A freezer on castors blows its warm air out at the back, so it must never stand closer than 50 mm to the wall of the room. Two spacers do this, 3,000 a year in all, on the flat 1 mm steel back panel, centred 400 mm either side of the middle and 45 mm below the cabinet's top. When two people push the freezer home, up to 500 N may press a single spacer against a flat wall, and the back is washed down with water and 70% ethanol.

The job is a fixed distance of 50 mm and a push of 500 N, spread well enough not to dent a 1 mm panel. A strip of 1.5 mm galvanised steel, 50 mm wide, is laser-cut and folded into a hat: two feet, two legs and a bridge 83 mm across.

Against a flat wall the push runs down both legs: 500/(2 × 50 × 1.5) ≈ 3.3 MPa. The rounded bends let it in and out up to 2.25 mm beside the middle of each leg, which adds bending of 250 × 2.25/(50 × 1.5²/6) ≈ 30 MPa. Together that is about 33 MPa, and such sheet yields at some 200 MPa. The legs stand 80 mm apart inside, so the load enters the panel along two lines instead of at one point.

The feet turn outward and lie flat for about 22 mm each, which leaves them open to spot-welding electrodes. The hat is mounted with its open ends up and down, so washing water runs through. It is powder coated together with the welded shell.

The part in build123d (millimetres):

```python
"""Stand-off. The origin is its own centre on the back panel's face; y is up on the freezer, z points to the room's wall."""

from build123d import *

STAND_OFF = 50
STAND_OFF_T = 1.5
Y = Vector(0, 1, 0)
Z = Vector(0, 0, 1)


def bent(points, t, y0, y1, r=None):
    """Sheet bent to a section in x, z: the points follow one face, the metal lies to their left."""
    p = [Vector(*q) for q in points]
    n = [Z.cross(b - a).normalized() for a, b in zip(p, p[1:])]
    q = [c + (a + b) * (t / (1 + a.dot(b))) for c, a, b in zip(p, n[:1] + n, n + n[-1:])]
    with BuildPart() as sheet:
        with BuildSketch(Plane.XZ.offset(-y0)) as section:
            Polygon(*p, *q[::-1], align=None)
            for k in range(1, len(p) - 1):
                outside, inside = (p[k], q[k]) if n[k - 1].cross(n[k]).Z > 0 else (q[k], p[k])
                fillet(section.vertices().sort_by_distance(inside)[0], r or t)
                fillet(section.vertices().sort_by_distance(outside)[0], (r or t) + t)
        extrude(amount=y1 - y0, dir=Y)
    return sheet.part


top = STAND_OFF - STAND_OFF_T

result = bent([(-65, 0), (-40, 0), (-40, top), (40, top), (40, 0), (65, 0)], STAND_OFF_T, -25, 25)
```
